Lower half of a slope mower's chassis: keeps batteries, boards and cutter lift dry and carries both axles. Datum: ground at the centre, x forward, mm.
- Legs turn about (±175, ±175) within radius 77 up to z 150, then narrow from 73 to 65 at their top, z 166. The rear pair also rocks 4 degrees each way with its beam, about a pivot along x at y 0, z 208.5.
- Cover closes at z 187.
- Front beam: M5 at (165/185, ±89), seat z 196. Rear saddle: M5 at (-183/-167, ±38), seat z 187.
- Shell: 6 mm shoulder screws from below at (±110, ±215), seat z 266.
- Cutter cup, 70 diameter, through the floor on the axis, with 80 x 7 wiper; 8 mm rods at (-30, ±45), held to z 133; lead screw at (-52, 0).
- Packs 134 x 42 at y ±182; boards 152 x 94 at y 109, 132 x 84 at y -114.
- Charging block 112 x 74 on a front face at x 219, z 135.
- Two M16 cable glands in the bulkhead, the wall at x 132, at y ±15, z 150.
- Boundary coils on bosses at (211.5, ±93), seat z 165, and (-110, ±62), seat z 127.
- Side guards: 4.2 mm screws from below at (±38, ±184) and (0, ±186), seat z 101, and from above at (±60, ±243), seat z 183.
- Load: 180 N up at a front kingpin.
- IP45; 2,000 a year.

The tub has to be watertight, stiff at the axles and full of bosses, which points to one moulding. Glass-filled polypropylene resists water and lawn chemicals.

In plan it is a cross. Arches of 90 mm radius clear the legs, and the side arms take the packs. Walls are 3 mm with 1.5 degrees of draft, and the mould parts under the flange. A groove 2.25 mm deep in the rim takes a 3 mm cord, squeezed by 25%.

The front wheel's load reaches the beam's bosses 43 mm ahead of the tub's wall. A cheek 3 mm thick and 20 mm deep runs from each pair to the wall, so the flange doesn't bend alone. Hollow 20 mm pillars on two gussets carry the shell, with their screws reached from below.

Ribs beside the rod sockets spread a push on the cutter into the floor. The holes in the bulkhead and in the front face lie across the mould's pull, so they are drilled afterwards.

The part in build123d (millimetres):

```python
"""Tub."""

import math
from functools import cache
from build123d import *

KINGPIN_AT = 175  # half of the wheelbase and of the kingpins' track
DRAFT = 1.5
RIB_DRAFT = 0.6
RIB_ROOT = 0.5
GLAND_HOLE = 16.5
PILOT = {2.2: 1.7, 2.9: 2.3, 3.5: 2.8, 4.2: 3.3}  # holes for thread-forming screws
CLEAR = {2.2: 2.7, 2.9: 3.4, 3: 3.4, 3.5: 4.2, 4: 4.5, 4.2: 5, 5: 5.5}
MOUNTS, RESTS = ([(i * x, j * y) for i in (-1, 1) for j in (-1, 1)] for x, y in ((110, 215), (66, 112)))
MOUNT_Z = 266
PILLAR_D = 20
PILLAR_WALL = 2.5
PILLAR_TOP_T = 3
TUB_X, TUB_Y, ARCH_R, TUB_CORNER = 132, 212, 90, 14
TUB_Z, RIM_Z, TUB_WALL, FLANGE_T, FLANGE_W = 115, 187, 3, 4, 8
FLOOR_Z = TUB_Z + TUB_WALL
FLANGE_ROUND, CHEEK_ROUND, BOSS_ROUND, CHEEK_Z = 2, 1.5, 1, 124
BOSS_CHEEK_T, BOSS_CHEEK_Z, BOSS_CHEEK_KNEE, BOSS_CHEEK_END, BOSS_CHEEK_TIP = 3, 163, 170, 194, 8  # under the front beam's bosses
SOCKET_RIB_T, SOCKET_RIB_Y, SOCKET_RIB_Z, SOCKET_RIB_FLAT, SOCKET_RIB_REACH, SOCKET_RIB_TIP = 2.2, 50, 131, 8, 45, 2  # at the guide rods' sockets
GROOVE_W = 3.8
GROOVE_DEPTH = 2.25
GROOVE_OUT = 2.5
DECK_X, DECK_HALF = 199, 96
NOSE_X, NOSE_BACK, NOSE_Z, NOSE_HALF, NOSE_FOOT_HALF, NOSE_CORNER = 219, 166, 83, 81, 70, 18
POD_X, POD_Y, POD_Z = 200, 107, 153
CONTACT_Z = 135
CONTACT_PITCH = 39
BLOCK_SCREWS = [(x, y) for x in (-51, 51) for y in (-30, 30)]
CONTACT_STUDS = [(x, y * CONTACT_PITCH / 2) for y in (-1, 1) for x in (-31, 31)]
BULKHEAD_GLANDS, BULKHEAD_GLAND_Z = (-15, 15), 150
BOARD_Z = 128
POWER_W, POWER_D, POWER_Y, MAIN_W, MAIN_D, MAIN_Y = 152, 94, 109, 132, 84, -114
POWER_HOLES, MAIN_HOLES = ([(i * (w / 2 - 5), j * (d / 2 - 5)) for i in (-1, 0, 1) for j in (-1, 1)] for w, d in ((POWER_W, POWER_D), (MAIN_W, MAIN_D)))
PACK_Y = 182
PACK_EAR_X = 72
PACK_EAR_Z = 131
COILS = [(211.5, -93, 165), (211.5, 93, 165), (-110, -62, 127), (-110, 62, 127)]
GUARD_SEAT_Z = 101
GUARD_SCREWS, GUARD_TOP_SCREWS = [(-38, 184), (38, 184), (0, 186)], [(-60, 243), (60, 243)]
COVER_PIN_D, COVER_PIN_Y = 4, 35
BEAM_Z = 196
BEAM_BOLTS = [(x, y) for x in (-10, 10) for y in (-89, 89)]
SADDLE_BOLTS = [(x, y) for x in (-8, 8) for y in (-38, 38)]
CUP_R = 35
RODS, ROD_D = [(-30, -45), (-30, 45)], 8  # the first guides the cutter's cup, the second only keeps it from turning
SOCKET_Z = 133
LEAD_AT = (-52, 0)
LEAD_SEAT_Z = 128
LEAD_JOURNAL_D = 4
WIPER_D, WIPER_H, WIPER_SEAT_D = 80, 7, 86


def tan(degrees):
    return math.tan(math.radians(degrees))


def polar(r, degrees):
    return r * math.cos(math.radians(degrees)), r * math.sin(math.radians(degrees))


def circle_of(diameter, count=4, start=45):
    return [polar(diameter / 2, start + 360 * k / count) for k in range(count)]


def turned_by(points, degrees):
    c, s = polar(1, degrees)
    return [(x * c - y * s, x * s + y * c) for x, y in points]


def four_corners(points):
    return [(i * x, j * y) for x, y in points for i in (-1, 1) for j in (-1, 1)]


def shifted(points, dx, dy):
    return [(x + dx, y + dy) for x, y in points]


def outline(corners):
    """A polygon; a third number at a corner is its radius."""
    area = sum(a[0] * b[1] - a[1] * b[0] for a, b in zip(corners, [*corners[1:], corners[0]]))
    with BuildSketch() as sketch:
        Polygon(*[c[:2] for c in corners[:: 1 if area > 0 else -1]], align=None)
        for x, y, radius in (c for c in corners if len(c) > 2):
            fillet(sketch.vertices().sort_by_distance((x, y, 0))[0], radius)
    return sketch.sketch


def panel(w, d, radius=0, at=(0, 0)):
    with BuildSketch() as sketch:
        with Locations(at):
            RectangleRounded(w, d, radius) if radius else Rectangle(w, d)
    return sketch.sketch


def span(x0, x1, y0, y1, radius=0):
    return panel(x1 - x0, y1 - y0, radius, ((x0 + x1) / 2, (y0 + y1) / 2))


def links(width, *pairs):
    """Round-ended bars between pairs of points."""
    with BuildSketch() as sketch:
        for a, b in pairs:
            with Locations(((a[0] + b[0]) / 2, (a[1] + b[1]) / 2)):
                SlotCenterToCenter(math.dist(a, b), width, rotation=math.degrees(math.atan2(b[1] - a[1], b[0] - a[0])))
    return sketch.sketch


def prism(sketch, start, end, draft=0, mode=Mode.ADD, on=Plane.XY):
    """Extrudes the sketch between two levels of a plane; with draft it narrows toward the end."""
    way = on.z_dir * (1 if end > start else -1)
    faces = [f if f.normal_at().dot(way) > 0 else -f for f in (on.offset(start).location * sketch).faces()]
    return extrude(faces, amount=abs(end - start), taper=draft, mode=mode)


def pocket(sketch, start, end, draft=0, on=Plane.XY):
    return prism(sketch, start, end, draft, Mode.SUBTRACT, on)


def posts(places, d, start, end, draft=0, mode=Mode.ADD, on=Plane.XY):
    """Round bosses between two levels; with draft they narrow toward the end."""
    way, height = on.z_dir * (1 if end > start else -1), abs(end - start)
    planes = [Plane(on.from_local_coords((x, y, start)), x_dir=on.x_dir, z_dir=way) for x, y in places]
    with Locations(*planes):
        if draft:
            Cone(d / 2, d / 2 - height * tan(draft), height, align=(Align.CENTER, Align.CENTER, Align.MIN), mode=mode)
        else:
            Cylinder(d / 2, height, align=(Align.CENTER, Align.CENTER, Align.MIN), mode=mode)


def bores(places, d, start, end, draft=0, on=Plane.XY):
    posts(places, d, start, end, draft, Mode.SUBTRACT, on)


def creases(part, inside=True):
    """The sharp inside corners of a body, or its sharp outside edges."""
    first, found = {}, []
    for face in part.faces():
        for edge in face.edges():
            normal = face.normal_at(edge @ 0.5)
            turn = normal.cross(first.setdefault(edge, normal)).dot(edge % 0.5)
            if (-turn if inside else turn) > 0.2:
                found.append(edge)
    return ShapeList(found)


def at_level(edges, z, within=0.01):
    return edges.filter_by(lambda e: all(abs((e @ t).Z - z) < within for t in (0, 0.5, 1)))


AXIS = [(0, 0)]
UP = (0, 0, 1)
ALONG_Y = Plane(origin=(0, 0, 0), x_dir=(1, 0, 0), z_dir=(0, -1, 0))  # (x, z); its levels are -y
ALONG_X = Plane.YZ  # (y, z); its levels are x


@cache
def tub_plan(grow=0):
    """A cross with a wheel arch in each corner."""
    with BuildSketch() as plan:
        Rectangle(2 * (TUB_X + grow), 2 * (TUB_Y + grow))
        with Locations(*four_corners([(KINGPIN_AT, KINGPIN_AT)])):
            Circle(ARCH_R - grow, mode=Mode.SUBTRACT)
        with Locations(*four_corners([(KINGPIN_AT, KINGPIN_AT + ARCH_R)])):
            Rectangle(2 * (ARCH_R - grow), 2 * ARCH_R, mode=Mode.SUBTRACT)
        fillet([v for v in plan.vertices() if abs(v.X) > TUB_X + grow - 0.1 or abs(v.Y) > TUB_Y + grow - 0.1], TUB_CORNER + grow)
    return plan.sketch


EAR_OUT, EAR_D = 10, 10
COVER_SCREWS = four_corners([(36, TUB_Y + EAR_OUT), *shifted([polar(TUB_CORNER + EAR_OUT, 45)], KINGPIN_AT - ARCH_R - TUB_CORNER, TUB_Y - TUB_CORNER),
                             *shifted([polar(ARCH_R - EAR_OUT, 215)], KINGPIN_AT, KINGPIN_AT), (TUB_X + EAR_OUT, 70)]) + [(-TUB_X - EAR_OUT, 0), (TUB_X + EAR_OUT, 0)]
FLANGE_Z = RIM_Z - FLANGE_T
COVER_PINS = [(TUB_X + EAR_OUT, COVER_PIN_Y), (-TUB_X - EAR_OUT, COVER_PIN_Y)]
BOARD_BOSSES = shifted(POWER_HOLES, 0, POWER_Y) + shifted(MAIN_HOLES, 0, MAIN_Y)
PACK_BOSSES = four_corners([(PACK_EAR_X, PACK_Y)])
GUARD_BOSSES, GUARD_TABS = (screws + turned_by(screws, 180) for screws in (GUARD_SCREWS, GUARD_TOP_SCREWS))
TUB_CORNERS = four_corners([(KINGPIN_AT - ARCH_R - TUB_CORNER, TUB_Y - TUB_CORNER)])
WIPER_SCREWS = circle_of(WIPER_SEAT_D, 3, 30)
FRONT_BOLTS = shifted(BEAM_BOLTS, KINGPIN_AT, 0)
REAR_BOLTS = shifted(SADDLE_BOLTS, -KINGPIN_AT, 0)
NOSE_FACE = Plane((NOSE_X, 0, CONTACT_Z), x_dir=(0, 1, 0), z_dir=(1, 0, -tan(DRAFT)))
BULKHEAD = Plane((TUB_X - (RIM_Z - BULKHEAD_GLAND_Z) * tan(DRAFT), 0, BULKHEAD_GLAND_Z), x_dir=(0, 1, 0), z_dir=(1, 0, -tan(DRAFT)))


@cache
def tub_body(grow=0, above=0):
    with BuildPart() as body:
        prism(tub_plan(grow + above * tan(DRAFT)), RIM_Z + above, TUB_Z - grow, DRAFT)
        fillet(body.faces().sort_by(Axis.Z)[0].edges(), 5 + grow)
    return body.part


@cache
def nose_body(grow=0):
    """The bucket behind the contact block."""
    top, low = RIM_Z - grow, NOSE_Z - grow
    front = lambda z: NOSE_X + grow + (z - CONTACT_Z) * tan(DRAFT)
    half = lambda z: NOSE_FOOT_HALF + grow + (NOSE_HALF - NOSE_FOOT_HALF) * (z - NOSE_Z) / (RIM_Z - NOSE_Z)
    with BuildPart() as body:
        prism(outline([(-half(top), top), (-half(low), low, NOSE_CORNER + grow), (half(low), low, NOSE_CORNER + grow), (half(top), top)]), NOSE_BACK - 5, NOSE_X + 5, on=ALONG_X)
        prism(outline([(NOSE_BACK - grow, top), (NOSE_BACK - grow + 2, low), (front(low), low), (front(top), top)]), -POD_Y, POD_Y, mode=Mode.INTERSECT, on=ALONG_Y)
        fillet(creases(body.part, False).filter_by_position(Axis.Z, 0, top - 1), 1.5 * TUB_WALL + grow)
    return body.part


@cache
def pod_bodies(grow=0):
    """A pod for a boundary coil at each side of the nose."""
    with BuildPart() as body:
        for side in (-1, 1):
            with BuildPart() as pod:
                prism(span(POD_X - grow, NOSE_X + 4 + grow, *sorted((side * (64 - grow), side * (POD_Y + grow))), 6 + grow), RIM_Z - grow, POD_Z - grow, DRAFT)
                fillet(pod.faces().sort_by(Axis.Z)[0].edges(), 4.5 + grow)
    return body.part


def under_flange(part):
    return creases(part).filter_by_position(Axis.Z, 0, FLANGE_Z + 0.1)


@cache
def tub_moulding():
    with BuildPart() as tub:
        add(tub_body())
        prism(tub_plan(FLANGE_W), FLANGE_Z, RIM_Z, DRAFT)
        # A deck at each end carries a beam, on cheeks
        prism(panel(2 * DECK_X, 2 * DECK_HALF, 8), FLANGE_Z, RIM_Z, DRAFT)
        prism(links(PILLAR_D + 6, *zip(TUB_CORNERS, MOUNTS)), FLANGE_Z, RIM_Z, DRAFT)
        add(nose_body())
        fillet(under_flange(tub.part), FLANGE_ROUND)
        with BuildPart() as cheeks:
            for y in (-66, 66):
                prism(span(TUB_X - 4, NOSE_BACK + 3, y - 2, y + 2), FLANGE_Z, CHEEK_Z, RIB_DRAFT)
            for y in (-70, -38, 38, 70):
                prism(span(-DECK_X + 3, -TUB_X + 4, y - 2, y + 2), FLANGE_Z, CHEEK_Z, RIB_DRAFT)
            pocket(outline([(-DECK_X - 1, FLANGE_Z - 12), (-TUB_X, CHEEK_Z - 1), (-DECK_X - 1, CHEEK_Z - 1)]), -DECK_HALF, DECK_HALF, on=ALONG_Y)
            # A cheek under each pair of the front beam's bosses takes the wheel's torque to the tub's wall
            for x, y in FRONT_BOLTS[:2]:
                prism(links(BOSS_CHEEK_T, ((TUB_X - 3, y), (BOSS_CHEEK_END - BOSS_CHEEK_T / 2, y))), FLANGE_Z, BOSS_CHEEK_Z, RIB_DRAFT)
            pocket(outline([(BOSS_CHEEK_KNEE, BOSS_CHEEK_Z), (BOSS_CHEEK_END, FLANGE_Z - BOSS_CHEEK_TIP), (BOSS_CHEEK_END, BOSS_CHEEK_Z)]), -DECK_HALF, DECK_HALF, on=ALONG_Y)
        fillet(under_flange(tub.part), CHEEK_ROUND)
        # A pillar on two gussets carries each shell mount; its screw is reached from below
        for corner, mount in zip(TUB_CORNERS, MOUNTS):
            across = (Vector(mount) - Vector(corner)).normalized().cross(Vector(UP))
            beside = lambda p, way: (p[0] + way * across.X, p[1] + way * across.Y)
            with BuildPart() as gussets:
                prism(links(2.6, *[(beside(corner, s * 7), beside(mount, s * PILLAR_D / 2)) for s in (-1, 1)]), FLANGE_Z, FLANGE_Z - 38, RIB_DRAFT)
                posts([corner], 96, FLANGE_Z, FLANGE_Z - 36, 45, Mode.INTERSECT)
        posts(MOUNTS, PILLAR_D, RIM_Z, MOUNT_Z, 1)
        posts(GUARD_BOSSES, 9, TUB_Z, GUARD_SEAT_Z, DRAFT)
        fillet(under_flange(tub.part) + at_level(creases(tub.part), RIM_Z), BOSS_ROUND)
        bores(MOUNTS, PILLAR_D - 2 * PILLAR_WALL, FLANGE_Z, MOUNT_Z - PILLAR_TOP_T, 1)
        bores(MOUNTS, 6.8, MOUNT_Z - PILLAR_TOP_T, MOUNT_Z)
        add(pod_bodies())
        # Tabs hold the side guards' tops, and two pins locate the cover
        prism(links(14, *[((x, math.copysign(TUB_Y + 5, y)), (x, y)) for x, y in GUARD_TABS]), FLANGE_Z, RIM_Z, DRAFT)
        bores(GUARD_TABS, CLEAR[4.2], RIM_Z, FLANGE_Z, DRAFT)
        posts(COVER_PINS, COVER_PIN_D, RIM_Z, RIM_Z + 4, 1)
        posts(COVER_PINS, COVER_PIN_D - 0.14, RIM_Z + 4, RIM_Z + 6, 25)
        posts(COVER_SCREWS, EAR_D, FLANGE_Z, RIM_Z, DRAFT)
        posts(COVER_SCREWS, EAR_D - 1, FLANGE_Z, RIM_Z - 16, 1)
        posts(FRONT_BOLTS, 12, RIM_Z - 1, BEAM_Z, DRAFT)
        posts(REAR_BOLTS, 12, FLANGE_Z, RIM_Z - 13, DRAFT)
        add([tub_body(-TUB_WALL, 1), nose_body(-TUB_WALL), pod_bodies(-TUB_WALL)], mode=Mode.SUBTRACT)
        with BuildPart(mode=Mode.SUBTRACT) as cord_groove:
            prism(tub_plan(GROOVE_OUT + GROOVE_W / 2), RIM_Z - GROOVE_DEPTH, RIM_Z)
            pocket(tub_plan(GROOVE_OUT - GROOVE_W / 2), RIM_Z - GROOVE_DEPTH, RIM_Z)
            fillet(at_level(cord_groove.edges(), RIM_Z - GROOVE_DEPTH), RIB_ROOT)
        # Seats of the wiper seal and the lead screw, sockets of the guide rods, and bosses
        posts(AXIS, WIPER_SEAT_D, FLOOR_Z, FLOOR_Z + WIPER_H, DRAFT)
        posts(RODS, 14.5, FLOOR_Z, SOCKET_Z, DRAFT)
        posts([LEAD_AT], 10.5, FLOOR_Z, LEAD_SEAT_Z, DRAFT)
        posts(BOARD_BOSSES, 7, FLOOR_Z, BOARD_Z, DRAFT)
        posts(PACK_BOSSES, 9, FLOOR_Z, PACK_EAR_Z, DRAFT)
        # A rib at each socket spreads a push on the cutter into the floor; it stays below the socket's top, where the cutter stops
        with BuildPart() as socket_ribs:
            rod_x = RODS[0][0]
            prism(links(SOCKET_RIB_T, *[((rod_x - SOCKET_RIB_REACH, y), (rod_x + SOCKET_RIB_REACH, y)) for y in (-SOCKET_RIB_Y, SOCKET_RIB_Y)]), FLOOR_Z, SOCKET_Z, RIB_DRAFT)
            end = SOCKET_RIB_REACH + SOCKET_RIB_T
            half = [(end, FLOOR_Z), (end, FLOOR_Z + SOCKET_RIB_TIP), (SOCKET_RIB_FLAT, SOCKET_RIB_Z)]
            prism(outline(shifted(half + [(-x, z) for x, z in reversed(half)], rod_x, 0)), -TUB_Y, TUB_Y, mode=Mode.INTERSECT, on=ALONG_Y)
        fillet(at_level(creases(tub.part), FLOOR_Z), BOSS_ROUND)
        posts(WIPER_SCREWS, 7, FLOOR_Z, FLOOR_Z + WIPER_H, DRAFT)
        bores(WIPER_SCREWS, PILOT[2.9], FLOOR_Z, FLOOR_Z + WIPER_H)
        bores(AXIS, WIPER_D, FLOOR_Z, FLOOR_Z + WIPER_H)
        bores(AXIS, 2 * CUP_R + 2.2, TUB_Z, FLOOR_Z)
        bores(RODS, ROD_D - 0.06, FLOOR_Z, SOCKET_Z)
        bores(RODS, CLEAR[4], TUB_Z, FLOOR_Z)
        bores([LEAD_AT], LEAD_JOURNAL_D + 0.8, FLOOR_Z, LEAD_SEAT_Z)
        bores(BOARD_BOSSES, PILOT[2.9], FLOOR_Z, BOARD_Z)
        bores(PACK_BOSSES, PILOT[4.2], FLOOR_Z, PACK_EAR_Z)
        for x, y, z in COILS:
            posts([(x, y)], 7, z - 9.5, z, DRAFT)
            bores([(x, y)], PILOT[2.9], z - 9, z)
        bores(COVER_SCREWS, PILOT[4.2], RIM_Z - 14, RIM_Z)
        bores(GUARD_BOSSES, PILOT[4.2], GUARD_SEAT_Z, TUB_Z)
        bores(FRONT_BOLTS, 6, BEAM_Z - 10.5, BEAM_Z)
        bores(REAR_BOLTS, 6, RIM_Z - 10.5, RIM_Z)
        # Drains of the nose and its pods
        bores([(195, -30), (195, 30)], 6, NOSE_Z, NOSE_Z + TUB_WALL)
        bores([(x, y * 0.9) for x, y, z in COILS[:2]], 3, POD_Z, POD_Z + TUB_WALL)
    return tub.part


with BuildPart() as tub:
    add(tub_moulding())
    bores([(y, 0) for y in BULKHEAD_GLANDS], GLAND_HOLE, -5, NOSE_X - TUB_X + 4, on=BULKHEAD)
    bores(BLOCK_SCREWS + CONTACT_STUDS, CLEAR[4], -5, 1, on=NOSE_FACE)

result = tub.part
```
